A light table stands on a robot's deck, and four of these hold its two side walls down. Measure from the wall's inner face, inward, and from the deck's top, upward.

- Wall: 4 mm sheet with two 5.5 holes, one above the other, at heights 16 and 34. Screws go in from outside.
- Deck: 8 mm aluminium, its edge 11 in from the wall. An M5 thread goes through it 21 in from the wall, reached from above before the table is on.
- Someone may push the table's top sideways with 200 N, 390 above the deck; all four share it.
- The table comes off often, while these stay on the deck.
- Splashes.
- 80 a year.

A plain block will do: 30 x 30 square bar of 6061, sawn 44 long. Two M5 threads, 10 deep, in its outer face take the wall's screws, so the table lifts off and the block stays.

The vertical screw stands 6 inboard of the block's middle, for two reasons. It keeps the deck's thread 10 mm from the deck's edge, and it keeps the counterbore out of the upper wall thread, which it would otherwise cut into. The counterbore is 10 across and 20 deep, so an M5 x 30 screw reaches 6 mm into the deck.

A push of 50 N a foot at 390 gives 19.5 N m. From the screw to the block's inner edge is 9 mm, so the screw pulls 2.2 kN at worst, which an M5 screw bears well.

The part in OpenSCAD (millimetres):

```openscad
// Table foot. The origin is the middle of its underside, on the deck; x points outward, and the wall's inner face lies at x = 15.

$fn = 96;
eps = 0.01;

M5_PITCH = 0.8;
M5_CLEAR = 5.5;
TABLE_FOOT = [30, 30, 44];

TABLE_FOOT_SCREW = 4;  // the deck screw stands 2 more than this inboard of the foot's middle
TABLE_SCREW_Z = [16, 34];
TABLE_SCREW_DEPTH = 10;
DECK_SCREW_HEAD = 10;
DECK_SCREW_SEAT = 24;

// A hole that starts in the face z = 0 and runs down.
module drill(d, depth) {
    translate([0, 0, -depth])
        cylinder(d = d, h = depth + eps);
}

// A blind tapped hole; the drill that goes before the tap runs two pitches deeper.
module tapped(m, pitch, depth) {
    drill(m, depth);
    drill(m - pitch, depth + 2 * pitch);
}

module deck_screw() {
    height = TABLE_FOOT[2];
    translate([-TABLE_FOOT_SCREW - 2, 0, height]) {
        drill(M5_CLEAR, height + eps);
        drill(DECK_SCREW_HEAD, height - DECK_SCREW_SEAT);
    }
}

module table_screws() {
    for (z = TABLE_SCREW_Z)
        translate([TABLE_FOOT[0] / 2, 0, z])
            rotate([0, 90, 0])
                tapped(5, M5_PITCH, TABLE_SCREW_DEPTH);
}

module foot() {
    difference() {
        translate([-TABLE_FOOT[0] / 2, -TABLE_FOOT[1] / 2, 0])
            cube(TABLE_FOOT);
        deck_screw();
        table_screws();
    }
}

foot();
```
